- Holds a plastic stop block on top of a scrubber's brush deck. The block meets the chassis when the deck is fully raised.
- Datum: x from the part's middle, y rearward from its front face, z up from the deck.
- Deck: flat, with two M5 threads at (0, 17) and (30, 17).
- Block: 22 mm wide, centred on x = −30. It stands behind the part's front and needs support underneath back to y = 24. One 2.9 mm tapping screw from the front holds it at z = 11.
- Load: up to 55 N straight down through the block.
- At full lift the chassis comes down to z = 33.
- The part is in view from the front, and gets wet.
- 1,500 a year.

The block needs a floor to stand on and a wall to be screwed to, so the part is a plain angle. It is laser-cut from 2 mm steel, folded once and powder coated against the wet.

The foot is 26 mm deep. It carries the whole depth of the block, so the 55 N passes straight into the deck and doesn't bend the angle. Two 5.5 mm holes take the deck's screws, with 9 mm from their centres to the rear edge.

The upright is 20 mm high. It stays 13 mm under the chassis at full lift and has a 3.4 mm hole for the block's screw. The part is 85 mm long, from −42.5 to 42.5: it covers the block's full width on one side and leaves 12.5 mm beyond the outer screw on the other.

CAD program (build123d, mm):

```python
"""Right stop plate: drawn as the left one, then mirrored. The deck's top, the brief's z = 0, lies at z = 102 here."""

import math
from build123d import *

DECK_TOP = 102
STOP_L = 85
STOP_H = 20
STOP_SCREWS = [(-30, 17), (0, 17)]
STOP_BLOCK_X = 30
CLEAR = {3: 3.4, 4: 4.5, 5: 5.5, 6: 6.6}  # clearance holes
ADD = Mode.ADD
CUT = Mode.SUBTRACT
X, Y, Z = Vector(1, 0, 0), Vector(0, 1, 0), Vector(0, 0, 1)


def across(axis, at):
    """Sketch plane square to an axis: "x" has (y, z), "y" has (x, z), "z" has (x, y)."""
    return {"x": Plane.YZ.offset(at), "y": Plane.XZ.offset(-at), "z": Plane.XY.offset(at)}[axis]


def grown(corners, by, closed=True):
    """Corners (u, v, radius) of an outline moved outward, or of an open line moved to its left."""
    points, moved = [Vector(c[0], c[1]) for c in corners], []
    hand = -1 if closed and sum(a.cross(b).Z for a, b in zip(points, points[1:] + points[:1])) > 0 else 1
    for k, (point, corner) in enumerate(zip(points, corners)):
        before, after = (point - points[k - 1]).normalized(), (points[(k + 1) % len(points)] - point).normalized()
        if not closed:
            before, after = (after, after) if k == 0 else (before, before) if k == len(points) - 1 else (before, after)
        shift = Z.cross(before + after) * (hand * by / (1 + before.dot(after)))
        radius = corner[2] if len(corner) > 2 else 0
        moved.append((point.X + shift.X, point.Y + shift.Y, radius and max(radius - hand * by * math.copysign(1, before.cross(after).Z), 0.5)))
    return moved


def outline(corners, plane=Plane.XY, grow=0, closed=True):
    """A wire through corners (u, v, radius), rounded where a radius is given."""
    corners = grown(corners, grow, closed)
    points, turns, edges = [Vector(c[0], c[1]) for c in corners], [], []
    for k, (point, (_, _, radius)) in enumerate(zip(points, corners)):
        back, on = (points[k - 1] - point).normalized(), (points[(k + 1) % len(points)] - point).normalized()
        half = math.radians(back.get_angle(on)) / 2
        reach = radius / math.tan(half)
        turns.append([point + back * reach, point + (back + on).normalized() * (radius / math.sin(half) - radius), point + on * reach] if reach > 1e-6 else [point])
    for turn, following in zip(turns, turns[1:] + turns[:1] * closed + [None] * (not closed)):
        if len(turn) == 3:
            edges.append(Edge.make_three_point_arc(*turn))
        if following and (following[0] - turn[-1]).length > 1e-5:
            edges.append(Edge.make_line(turn[-1], following[0]))
    return Wire(edges).moved(plane.location)


def prism(corners, axis, start, end, mode=ADD, grow=0):
    """Extrudes an outline along an axis."""
    extrude(Face(outline(corners, across(axis, start), grow)), amount=end - start, dir={"x": X, "y": Y, "z": Z}[axis], mode=mode)


def rounds(d, axis, start, end, spots=((0, 0),), mode=ADD):
    """Round bosses or holes along an axis."""
    way = {"x": X, "y": Y, "z": Z}[axis] * math.copysign(1, end - start)
    add([Solid.make_cylinder(d / 2, abs(end - start), Plane(across(axis, start).from_local_coords(tuple(s[:2])), z_dir=way)) for s in spots], mode=mode)


def holes(d, axis, start, end, spots=((0, 0),)):
    rounds(d, axis, start, end, spots, CUT)


def strip(path, t, axis, start, end):
    """Bent sheet of one profile: its middle line, with an inside radius of one thickness at each corner."""
    line = [(*p, 1.5 * t * (0 < k < len(path) - 1)) for k, p in enumerate(path)]
    prism(grown(line, t / 2, closed=False) + grown(line, -t / 2, closed=False)[::-1], axis, start, end)


STOP_T, STOP_SCREW_Z = 2, DECK_TOP + 11


def make_left_stop_plate():
    with BuildPart() as plate:
        strip([(STOP_T / 2, DECK_TOP + STOP_H), (STOP_T / 2, DECK_TOP + STOP_T / 2), (26, DECK_TOP + STOP_T / 2)], STOP_T, "x", -STOP_L / 2, STOP_L / 2)
        holes(CLEAR[5], "z", DECK_TOP, DECK_TOP + STOP_T, STOP_SCREWS)
        holes(CLEAR[3], "y", 0, STOP_T, [(STOP_BLOCK_X, STOP_SCREW_Z)])
    return plate.part


part = make_left_stop_plate()

with BuildPart() as twin:
    add(part.mirror(Plane.YZ))

result = twin.part
```
